A cryopump's vessel vents through a spring-loaded valve when it warms up. This is the valve's moving piece, which carries the seal. Distances are from the flat seat.

- Seat: 12 mm passage, in a chamber 21 mm across.
- Seal: FKM O-ring, 13 mm inside, 2 mm cord, on a 15 mm circle. It must stay on the piece when gas blows past, yet come off for wiping or renewal.
- Spring: 8.5 mm outside, 7.3 mm inside. It gives 2.8 N between 4 and 17 mm from the seat.
- Cap: a wall from 17 to 21 mm with a 4 mm guide hole. Six 3 mm vents in it, 42 mm² in all, should remain the narrowest point.
- Opening at 0.25 bar gauge at most, in any position of the pump. Weight may shift it by 0.01 bar.
- Vacuum on one side, room air on the other.
- Yearly need: 400.

The valve opens at 2.8 N / 177 mm² = 0.16 bar. The piece weighs 10 g, so turning the pump over shifts this by 0.1 N / 177 mm² = 0.006 bar. That leaves no need for a lighter material, and 304 stays clean in vacuum.

It is turned from bar, with the seal face in a second chucking. The nose is a dovetail, 14.1 mm across at the tip and 12.9 mm behind it. The O-ring is stretched over the tip and held by the undercut, with no screw or glue. The tip would meet the seat at 0.4 mm of squeeze, so the ring cannot be crushed.

An 18 mm disc backs the ring and carries the spring. The 6.5 mm stem centres the spring and ends 14 mm from the seat, so it meets the cap after 3 mm of lift. Fully open, π × 15 × 2.6 = 123 mm² is free under the O-ring and 92 mm² round the disc, both more than the vents. A 3.9 mm pin guides it in the cap.

The model, in CadQuery:

```python
"""Relief poppet."""

import cadquery as cq

SLIP = 0.1  # play of the guide pin in the cap's hole, on the diameter
RELIEF_SEAT, RELIEF_WALL, RELIEF_LIFT, POPPET_NOSE, POPPET_T = 12, 29, 3, 1.6, 4
RELIEF_GUIDE = 4

STEM_END = RELIEF_WALL - RELIEF_SEAT - RELIEF_LIFT

result = (
    cq.Workplane("XZ")
    .moveTo(0, 0)
    .lineTo(7.05, 0)
    .lineTo(6.45, POPPET_NOSE)  # the O-ring is stretched over this dovetail
    .lineTo(18 / 2, POPPET_NOSE)
    .lineTo(18 / 2, POPPET_T)
    .lineTo(6.5 / 2, POPPET_T)
    .lineTo(6.5 / 2, STEM_END)
    .lineTo((RELIEF_GUIDE - SLIP) / 2, STEM_END)
    .lineTo((RELIEF_GUIDE - SLIP) / 2, 21.5)
    .lineTo(0, 21.5)
    .close()
    .revolve(360, (0, 0, 0), (0, 1, 0))
)
```
